Design the cover of a hydraulic oil tank that stands high at the back of a press. The tank is vented, so there is no pressure, but oil splashes and the shop is dusty.

From the tank's middle, the rim to be covered reaches 255 mm left and right, 163 forward and 160 back, with a flat gasket of 2 mm NBR rubber on it. The front and rear rims are only 10 mm wide. M6 nuts sit in the left and right rims only, at 242 mm, one on the middle line and one 120 to each side of it. Through the cover pass a 60 mm suction pipe, 140 to the right, which is welded in; two M18 x 1.5 drain fittings, 140 to the left and 30 either side of the middle line; and an M18 x 1.5 breather, 100 behind the middle. 120 a year.

With sealant along its front and rear edges, a flat plate does everything here, so the lid is one laser-cut piece of S235, 510 by 323 mm with R6 corners. Mild steel lets the suction pipe be welded in, and both are powder-coated together.

The thickness is 5 mm for the breather's sake. It screws directly into the plate, and 5 mm gives an M18 x 1.5 thread just over three turns.

The front and rear edges have no screws for 484 mm, and there the plate alone does not keep the gasket pressed. To squeeze the rubber by a tenth, 0.2 mm, takes at least 0.5 MPa, or 5 N per mm of each 10 mm rim. Both edges together would bow the plate up by 5 x 10 x 484^4 / (384 x 210,000 x 3,365) = 10 mm, so between the rows little more than the lid's weight lies on the gasket, and splashed oil could creep out past a dry gasket. Before the lid is screwed down, both faces of the gasket therefore get a 3 mm bead of oil-resistant silicone sealant along the front and rear edges, which seals without pressure once it has cured. Oil goes into the tank only after the sealant's full curing time. Whoever lifts the lid later has to cut the sealant, and fits a new gasket with fresh beads.

The pipe hole is 60.2 mm, a close fit for welding. The three ports are threaded through, and the six screw holes are 6.6 mm, enough play to find the nuts.

CAD program (CadQuery, mm):

```python
"""Tank lid. The tank's middle is at x = 0, y = 480; +x is right, +y is back, and the lid's underside is at z = 2208."""

import cadquery as cq

CLEARANCE = {3: 3.4, 4: 4.5, 5: 5.5, 6: 6.6, 8: 9, 10: 11, 12: 13.5, 16: 17.5, 20: 22}  # ISO 273, medium

CROSS_Y = (330, 630)
PORT = 18
FILL_PIPE = (54, 60)
TANK_W = 450
TANK_Z = (1876, 2206)
TANK_END_T = 10
TANK_RIM = 30
LID_T = 5
GASKET_T = 2
TANK_SHIM = (10.5, 30, 3)  # bore, outside and thickness of a washer behind the tank's front wall; it sets that wall 3 further forward
TANK_SPAN = (CROSS_Y[0] - TANK_SHIM[2], CROSS_Y[1])
TANK_FACE = TANK_SPAN[0] - TANK_END_T
TANK_Y = sum(CROSS_Y) / 2
LID_Z = TANK_Z[1] + GASKET_T

# Hole positions from the tank's middle
LID_BREATHER, LID_FILL = (0, 100), (140, 0)
LID_DRAINS = [(-LID_FILL[0], -30), (-LID_FILL[0], 30)]

# The front and rear edges have no screws: there both faces of the gasket get a 3 mm bead of oil-resistant silicone sealant.
lid = (
    cq.Workplane("XY", origin=(0, TANK_FACE, LID_Z))
    .box(TANK_W + 2 * TANK_RIM, TANK_SPAN[1] + TANK_END_T - TANK_FACE, LID_T, centered=(True, False, False))
    .edges("|Z")
    .fillet(6)
    .faces(">Z")
    .workplane(origin=(0, TANK_Y, LID_Z + LID_T))
    .rarray(TANK_W + TANK_RIM + 4, 120, 2, 3)
    .hole(CLEARANCE[6])
    .pushPoints([*LID_DRAINS, LID_BREATHER])
    .hole(PORT)
    .pushPoints([LID_FILL])
    .hole(FILL_PIPE[1] + 0.2)
)

result = lid
```
